Several flat parts of a machine have to stand off the face of a slotted aluminium profile, each held by M6 screws into nuts in the slot. This spacer goes round the screw. The slot's mouth is 8.2 mm wide, and the screw clamps with up to 6 kN. Under one of the parts passes a rubber strip whose top runs 9 mm above the profile; behind another lies a 10 mm plate. Neither may touch, yet the parts should stay as low as they can. 84 are needed each year, indoors and dry.

The thickest thing to clear is the 10 mm plate, so the spacer is 11 mm high. That leaves 1 mm over the plate and 2 mm over the rubber, and one height serves every place.

The diameter follows from the slot, which takes a strip 8.2 mm wide out of the seat. A 20 mm ring with 0.5 mm chamfers keeps about 130 mm² of contact, so 6 kN presses with 46 MPa, which aluminium on aluminium carries.

It is turned from 20 mm bar of 6061: drilled 6.6 mm for the screw, chamfered and parted off. Turning gives two parallel faces, so that the part on top isn't tilted when it is clamped. The rings are tumbled and anodised.

The model, in CadQuery:

```python
"""Packing."""

import cadquery as cq

PACKING_D, PACKING_T = 20, 11
CLEARANCE = {3: 3.4, 4: 4.5, 5: 5.5, 6: 6.6, 8: 9}

result = (
    cq.Workplane("XY")
    .circle(PACKING_D / 2)
    .extrude(PACKING_T)
    .faces("<Z or >Z")
    .edges()
    .chamfer(0.5)
    .faces(">Z")
    .workplane(origin=(0, 0, PACKING_T))
    .hole(CLEARANCE[6])
)
```
